A leg exerciser's rail ends in an end plate. This part joins that end to the cross bar that carries the leg frame's hinges.

Datum: X = 0 at the end plate's outer face, Y from the middle, Z from the rail's underside.

- End plate: M4 screws at Y ±40, Z 11 and 23; cable ways 12 mm at Y ±48.5, Z 17; a limit switch 8 mm across at Y −23, Z 20.5.
- A 22 mm bearing at Y 0, Z 20.5 must not come out.
- Cross bar: axis at X 51; M5 screws from below at X 46 and 56, Y ±60. Packing makes up its height.
- Housing floor below: M4 screws at X 24, Y ±40.
- Load: 600 N along X, either way, at Z 38.5.
- Room: 65 mm in X, 200 mm in Y, less two screw wells of the housing, 12 mm across, at X 24, Y ±68.
- Indoors, with damp cleaning. 600 a year.

The load acts well above the plate, so bending sets the thickness. About the plate's middle it makes 600 N × 37 mm = 22 N m. The weakest section is the row of floor-screw holes, 103 mm of net width. In 3 mm steel that gives about 145 MPa; 2 mm would reach about 325 MPa, beyond S235's yield.

One laser-cut blank with a single fold gives both faces without welding or a press die. The upright flange is 114 mm wide and 34 mm high. The floor widens to 146 mm under the cross bar, so its outer screws have metal round them.

The flange's centre hole is 18 mm, smaller than the bearing, so the flange retains it. The 5.4 mm floor holes take press-in M4 nuts, so the housing's screws can be driven from below without anyone holding a nut. These holes and those near the fold are drilled after forming. Zinc plating protects against damp.

CAD program (CadQuery, mm):

```python
"""Hip base plate. The brief's X = 0 lies at x = 688 here, and its Z = 0 at z = 5.5."""

import cadquery as cq

WALL = 2.5
FOOT_H = 3
FLOOR = FOOT_H + WALL  # the rail and this plate lie on this level
HIP_FIXINGS = [(712, -40), (712, 40)]
RAIL_END = 672
RAIL_H = 34
RAIL_MID, RAIL_TOP = FLOOR + RAIL_H / 2, FLOOR + RAIL_H
PORTS = [(y, z) for y in (-40, 40) for z in (16.5, 28.5)]
CABLE_WAYS, WAY_D = [(-48.5, RAIL_MID), (48.5, RAIL_MID)], 12  # bushes line them to a 10.4 bore, which passes a 4-way plug, 7.5 x 3.4, beside a 3 mm lead
SCREW_Z = 26
END_T, END_Y = 16, 57
LIMIT_Y = 23
HIP_PLATE_T = 3
HIP_FLANGE = RAIL_END + END_T
BAR_X = 739
BAR_FLAT_L = 150
BAR_ROW, BAR_PAIR = 5, 60  # how far the cross bar's screws lie from its axis, and from the middle
BAR_SCREWS = [(x, y) for x in (-BAR_ROW, BAR_ROW) for y in (-BAR_PAIR, BAR_PAIR)]
CLINCH = {3: (4.2, 6.3, 1.5), 4: (5.4, 7.9, 2), 6: (8.7, 11, 4)}  # self-clinching nuts: shank (the size of their hole), body and height

SHOULDER_D = 18


def folded(x, t, top, y, corner):
    """A flange folded up from a base plate: its outer face at x, the plate lying toward +x."""
    return (
        cq.Workplane("XZ")
        .moveTo(x + 2 * t + 4, FLOOR)
        .lineTo(x + 2 * t, FLOOR)
        .tangentArcPoint((x, FLOOR + 2 * t), relative=False)
        .lineTo(x, top)
        .lineTo(x + t, top)
        .lineTo(x + t, FLOOR + 2 * t)
        .tangentArcPoint((x + 2 * t, FLOOR + t), relative=False)
        .lineTo(x + 2 * t + 4, FLOOR + t)
        .close()
        .extrude(y, both=True)
        .faces(">Z")
        .edges("|X")
        .fillet(corner)
    )


t = HIP_PLATE_T
bar_y = BAR_FLAT_L / 2 - 2
half = [(HIP_FLANGE + 8, END_Y), (BAR_X - 16, END_Y), (BAR_X - 16, bar_y), (BAR_X + 12, bar_y)]

plate = (
    cq.Workplane("XY", origin=(0, 0, FLOOR))
    .polyline([(x, -y) for x, y in half] + half[::-1])
    .close()
    .extrude(t)
    .edges("|Z")
    .edges("<Y or >Y")
    .fillet(4)
    .edges("|Z")
    .edges(cq.selectors.BoxSelector((BAR_X - 17, -END_Y - 1, 0), (BAR_X - 15, END_Y + 1, 20)))
    .fillet(3)
)
plate = plate.faces(">Z").workplane(origin=(0, 0, 0)).pushPoints(HIP_FIXINGS).hole(CLINCH[4][0])
plate = plate.faces(">Z").workplane(origin=(BAR_X, 0, 0)).pushPoints(BAR_SCREWS).hole(5.5)

result = plate.union(folded(HIP_FLANGE, t, RAIL_TOP, END_Y, 11))
for places, d in ((PORTS, 4.5), (CABLE_WAYS, WAY_D), ([(0, SCREW_Z)], SHOULDER_D), ([(-LIMIT_Y, SCREW_Z)], 9)):
    result = result.cut(
        cq.Workplane("YZ", origin=(HIP_FLANGE, 0, 0)).pushPoints(places).circle(d / 2).extrude(4, both=True)
    )
```
